A robot's floor frame has two long rails, and this member ties them together near each end.

- The rails' inner faces are 210 mm apart. Datum: midway between them, at half the rails' height.
- Each rail has a slot 8.2 mm wide at that height, with lips 2.2 mm thick. An M8 × 20 button-head screw sits behind the lips and points along this member's axis into its end.
- The rails are 30 mm high, with the floor below and a flat plate above; stay within that.
- The two members stand 425 mm apart. The robot's base drive peaks at 204 N m about the upright axis, which at worst puts 480 N of push or pull along each.
- The ends keep the frame square while the plate goes on.
- Indoors, 0 to 45 °C. Two a frame, 2,000 a year.

The screws come in along the axis, so the member needs a thread in the middle of each end and square end faces. Stock 30 × 30 mm slotted profile in 6063-T6 already has a 6.8 mm core hole there, the tapping size for M8. Sawing to 210 mm and tapping both ends 20 mm deep finishes the piece, with no brackets or welding.

Of the 20 mm screw, 2.2 mm passes the rail's lip and 17.8 mm engages. At 480 N the thread carries 480 / (π × 6.8 × 17.8) = 1.3 MPa.

The section fills the rails' full height, so each end bears on a face 30 mm square round its single screw. That holds the frame square.

The part in build123d (millimetres):

```python
"""Cross rail."""

from build123d import *

PLATE_W = 330
RAIL_H = 30
RAIL_W = 60
RAIL_CORE = 6.8
SLOT, SLOT_LIP, SLOT_ROOM, SLOT_DEPTH = 8.2, 2.2, 16.5, 9  # slot 8
CROSS_L = PLATE_W - 2 * RAIL_W
FRAME_SCREW_L = 20
DOWN = (Align.CENTER, Align.CENTER, Align.MAX)


def cut_bores(places, d, depth):
    with Locations(*places):
        Cylinder(d / 2, depth, align=DOWN, mode=Mode.SUBTRACT)


def rail_outline(wide):
    """Corners of a slotted profile."""
    slot = [(-SLOT / 2, 0), (-SLOT / 2, SLOT_LIP), (-SLOT_ROOM / 2, SLOT_LIP), (-SLOT_ROOM / 2, SLOT_LIP + 3), (-4.5, SLOT_DEPTH)]
    slot += [(-along, deep) for along, deep in slot[::-1]]
    corners = []
    for turn, (long, across) in enumerate([(wide, RAIL_H), (RAIL_H, wide)] * 2):
        middles = (-RAIL_H / 2, RAIL_H / 2) if long == RAIL_W else (0,)
        side = [(1.2 - long / 2, 0), *((middle + along, deep) for middle in middles for along, deep in slot), (long / 2 - 1.2, 0)]
        corners += [complex(along, deep - across / 2) * 1j ** turn for along, deep in side]
    return [(p.real, p.imag) for p in corners]


CROSS_ENDS = [Location((side * CROSS_L / 2, 0, 0), (0, 90 * side, 0)) for side in (-1, 1)]

with BuildPart() as part:
    with BuildSketch(Plane.YZ):
        Polygon(*rail_outline(RAIL_H), align=None)
        Circle(RAIL_CORE / 2, mode=Mode.SUBTRACT)
    extrude(amount=CROSS_L / 2, both=True)
    cut_bores(CROSS_ENDS, 8, FRAME_SCREW_L)

result = part.part
```
